Electronics box under a toy quadcopter, open below. Datum: the face it hangs from, z up, nose toward -y.

- Sockets above: 4.78 mm, for 3.2 mm studs, at (±12, ±16).
- Floor at z = -15.6; stay 2 mm clear.
- Board 28.2 x 33 x 1 mm, y = -18 to 15, top at z = -6.9, 3.0 mm holes at (0, -7) and (0, 11). It goes in from below, complete.
- Under the board: motor sockets 4.15 wide, 3.4 high, y = ±11.5, mouths at x = ±16.2.
- On it: battery socket 6 wide, 4.4 high, y = 0, mouth at x = -18.4; switch lever 2 x 1.5, centred at x = 0, z = -4.7, travel 2, through the nose.
- Two lenses, 2.9 x 3.4 mm, in the nose at x = ±11.5, z = -5.4.
- Lid 29.5 x 37.5 x 1.1 mm; two 1.7 mm thread-forming screws through the board's holes.
- Hanging mass 12 g; must not drop off.
- 100,000 a year.

The board arrives with sockets and switch already sticking out sideways, so closed windows would never let it in. The openings for sockets and switch are therefore notches that run down to the rim, with 3 degree flanks where the tool's halves shut off. The lid can fill what is left. Only the nose needs a slide, for two hollow studs that seat the lenses against a shoulder.

ABS, moulded, 31.8 x 39.8 x 12.4 mm, with 1.4 mm walls and a 1.2 mm roof. That leaves 3.2 mm to the floor. Four studs of 4.82 mm have 0.04 mm of interference in their sockets, generous for 12 g, because this piece must not fall off.

Two bosses hang from the roof. Each ends in a 2.85 mm spigot that locates the board in its 3.0 mm hole, with a shoulder above to clamp against, and has a 1.35 mm pilot for the screw. A rebate round the rim takes the lid with 0.2 mm a side.

The part in CadQuery (millimetres):

```python
"""Housing. Its open rim lies on z = 0; the face it hangs from, the brief's datum, is at z = 12.4."""

import math
import cadquery as cq

DRAFT = 0.6
GRIP = 0.02  # finished interference of a 4.8 mm stud in its socket, for fits that part by hand; the sockets' ribs are grooves in the steel, cut shallow and deepened to this after trial shots
PITCH = 8
WIDTH = 7.8
STUD_D = 4.8
TIGHT_STUD_D = STUD_D + GRIP  # twice the hold, where cell and controller hang from the frame
STUD_H = 3.2
STUD_LEAD = 0.3  # lead-in
STUD_CORE_D, STUD_CAP = 2.6, 1.2  # studs are cored from below
FRAME_STUDS = (8, 5)
CORNER_Y = (FRAME_STUDS[1] - 1) * PITCH / 2
BAR_X = 1.5 * PITCH
CORNERS = [(-1, -1), (-1, 1), (1, 1), (1, -1)]  # rotors 1 to 4: front right, rear right, rear left, front left
SHUT_OFF = 3  # where steel meets steel
BOX_X, BOX_Y, BOX_H = 3 * PITCH + WIDTH, 4 * PITCH + WIDTH, 12.4
BOX_WALL, BOX_ROOF = 1.4, 1.2
LID_T = 1.1
LID_REBATE = 0.45
LID_LIFT = 0.3
BOARD_T = 1
BOARD_Z = 4.5
BOARD_TOP = BOARD_Z + BOARD_T
SCREWS = [(0, -7), (0, 11)]
SCREW_PILOT = 1.35
BOSS_D = 4.2
BOARD_PILOT, BOARD_PILOT_H, BOARD_PILOT_PLAY = 3, 0.8, 0.15  # a spigot on each boss locates the board
LAMP_X, LAMP_Z, LAMP_STUD_L = 11.5, 7, 4.2
LENS_D = 3
LENS_L = 3.4
LENS_SINK = 0.1
LENS_SEAT = LAMP_STUD_L - LENS_SINK - LENS_L
LIGHT_WAY = 2.4  # behind the lens
KNOB, KNOB_Z, KNOB_PLAY, SWITCH_TRAVEL = (2, 4, 1.5), 2.2, 0.5, 2  # the switch's lever, for which the slot is 3 wider
NOTCH_PLAY = 0.2
NOTCH_R = 0.4
MOTOR_SOCKET_Y = 11.5
MOTOR_SOCKET = dict(body=(5.4, 4.15, 3.4))  # Hirose DF13, 1.25 mm
BATTERY_SOCKET = dict(body=(7.6, 6, 4.4))  # BT2.0 type, 1 mm round pins


def lean(height, angle=DRAFT):
    return height * math.tan(math.radians(angle))


def stud(diameter=STUD_D):
    return cq.Workplane("XY").circle(diameter / 2).extrude(STUD_H).faces(">Z").edges().chamfer(STUD_LEAD)


def housing_room():
    rebate = cq.Workplane("XY").rect(BOX_X - 2 * (BOX_WALL - LID_REBATE), BOX_Y - 2 * (BOX_WALL - LID_REBATE)).extrude(LID_T + LID_LIFT)
    return (
        cq.Workplane("XY")
        .rect(BOX_X - 2 * BOX_WALL, BOX_Y - 2 * BOX_WALL)
        .extrude(BOX_H - BOX_ROOF, taper=DRAFT)
        .union(rebate)
    )


NOTCHES = {  # places on the rim (x, y, angle) with x pointing in, width, height
    "motors": ([(sx * BOX_X / 2, sy * MOTOR_SOCKET_Y, 90 + 90 * sx) for sx, sy in CORNERS], MOTOR_SOCKET["body"][1] + 2 * NOTCH_PLAY, BOARD_Z + NOTCH_PLAY),
    "battery": ([(-BOX_X / 2, 0, 0)], BATTERY_SOCKET["body"][1] + 2 * NOTCH_PLAY, BOARD_TOP + BATTERY_SOCKET["body"][2] + NOTCH_PLAY),
    "switch": ([(0, -BOX_Y / 2, 90)], KNOB[0] + SWITCH_TRAVEL + 2 * KNOB_PLAY, BOARD_TOP + KNOB_Z + KNOB[2] / 2 + KNOB_PLAY),
}


def notch(width, height):
    """Open to the rim, so that the board drops straight in with its sockets and its switch."""
    foot = width / 2 + lean(height, SHUT_OFF)
    return (
        cq.Workplane("YZ")
        .polyline([(-foot, 0), (foot, 0), (width / 2, height), (-width / 2, height)])
        .close()
        .extrude(2 * BOX_WALL, both=True)
        .edges("|X and >Z")
        .fillet(NOTCH_R)
    )


def lamp_stud():
    """Hollow, with a seat for the lens; rises from the nose at z = 0."""
    root = BOX_WALL / 2
    return (
        cq.Workplane("XZ")
        .polyline([
            (0, -root),
            (STUD_D / 2 + lean(LAMP_STUD_L + root), -root),
            (STUD_D / 2, LAMP_STUD_L),
            (LENS_D / 2, LAMP_STUD_L),
            (LENS_D / 2, LENS_SEAT),
            (0, LENS_SEAT),
        ])
        .close()
        .revolve(360, (0, 0, 0), (0, 1, 0))
        .faces(">Z")
        .edges()
        .chamfer(0.2)
    )


BOX_STUDS = [(sx * BAR_X, sy * CORNER_Y) for sx, sy in CORNERS]
NOSE_Y = -(BOX_Y / 2 - lean(LAMP_Z))

part = cq.Workplane("XY").rect(BOX_X, BOX_Y).extrude(BOX_H, taper=DRAFT)
for x, y in BOX_STUDS:
    part = part.union(stud(TIGHT_STUD_D).translate((x, y, BOX_H)))

for x in (-LAMP_X, LAMP_X):
    part = part.union(lamp_stud().rotate((0, 0, 0), (1, 0, 0), 90).translate((x, NOSE_Y, LAMP_Z)))
light_ways = (
    cq.Workplane("XZ", origin=(0, NOSE_Y, LAMP_Z))
    .pushPoints([(-LAMP_X, 0), (LAMP_X, 0)])
    .circle(LIGHT_WAY / 2)
    .extrude(2 * BOX_WALL, both=True)
)
part = part.cut(light_ways).cut(housing_room())

for x, y in BOX_STUDS:
    core = cq.Solid.makeCone(STUD_CORE_D / 2, STUD_CORE_D / 2 - 0.1, BOX_ROOF + STUD_H - STUD_CAP, cq.Vector(x, y, BOX_H - BOX_ROOF))
    part = part.cut(cq.Workplane(obj=core))

for places, width, height in NOTCHES.values():
    for x, y, angle in places:
        part = part.cut(notch(width, height).rotate((0, 0, 0), (0, 0, 1), angle).translate((x, y, 0)))

# screw bosses, each with a spigot for the board and a lead-in for the screw
tip, boss, spigot, pilot = BOARD_TOP - BOARD_PILOT_H, BOSS_D / 2, (BOARD_PILOT - BOARD_PILOT_PLAY) / 2, SCREW_PILOT / 2
for x, y in SCREWS:
    part = part.union(
        cq.Workplane("XZ", origin=(x, y, 0))
        .polyline([
            (pilot + 0.2, tip), (spigot - 0.3, tip), (spigot, tip + 0.3), (spigot, BOARD_TOP), (boss - 0.1, BOARD_TOP), (boss, BOX_H - BOX_ROOF),
            (pilot, BOX_H - BOX_ROOF), (pilot, tip + 0.3),
        ])
        .close()
        .revolve(360, (0, 0, 0), (0, 1, 0))
    )

result = part
```
